A hand knob with an M8 stud sets how hard a coil spring presses on a hinged arm. What is missing is the part on the stud that pushes on the spring's upper end.

The spring is 24 across outside, of 1.6 wire, and stands round the stud. It presses with 27 N as normally set, and with 60 N at most. The part has to keep the spring central while the arm below tilts by up to 6 degrees, and must stay at its place on the stud while the knob is turned. A thin M8 nut, 4 high, is provided above it for locking.

Take the spring's upper end as the datum. When the arm is fully lifted, it comes within 3.5 mm below that level, so nothing may hang lower. Across, there is room for 31. Oil and copper dust are about. One per machine, 500 a year.

The part is a threaded cup. An M8 thread sets its place on the stud, and the thin nut above locks it, so it goes up and down with the knob.

A recess 25 across takes the 24 mm spring with 0.5 of play all round. It is 2 deep: enough to hold the 1.6 wire's end coil when the arm tilts, and still 1.5 clear of the lifted arm. The outside is 29, which leaves a 2 mm rim and fits the room.

Above the recess, 4.5 of thread remains. That is more than three turns, ample for 60 N with the nut behind it. The whole cup is 6.5 high.

It is turned from free-cutting steel 11SMnPb30, with thread and spring seat in one chucking so that the spring stands square to the stud. The outer edges are chamfered by 0.6, and the piece is blackened.

CAD program (FreeCAD, mm):

```python
"""Spring collar, the way up it is used. z = 0 is its lower rim; the spring's upper end, the brief's datum, is at z = 2."""

import FreeCAD as App
import Part
from FreeCAD import Vector

SPRING_SEAT_D, SPRING_SEAT = 25, 2
CUP_D, CUP_H = 29, 6.5


def rims(part, radius):
    """The part's circular edges of that radius."""
    return [e for e in part.Edges
            if isinstance(e.Curve, Part.Circle) and abs(e.Curve.Radius - radius) < 0.001]


def ring(bore, outside, length, edge=0):
    piece = Part.makeCylinder(outside / 2, length)
    piece = piece.cut(Part.makeCylinder(bore / 2, length))
    if edge:
        piece = piece.makeChamfer(edge, rims(piece, outside / 2))
    return piece


collar = ring(8, CUP_D, CUP_H, 0.6)                                                 # M8
collar = collar.cut(Part.makeCylinder(SPRING_SEAT_D / 2, SPRING_SEAT))

result = collar
Part.show(result)
```
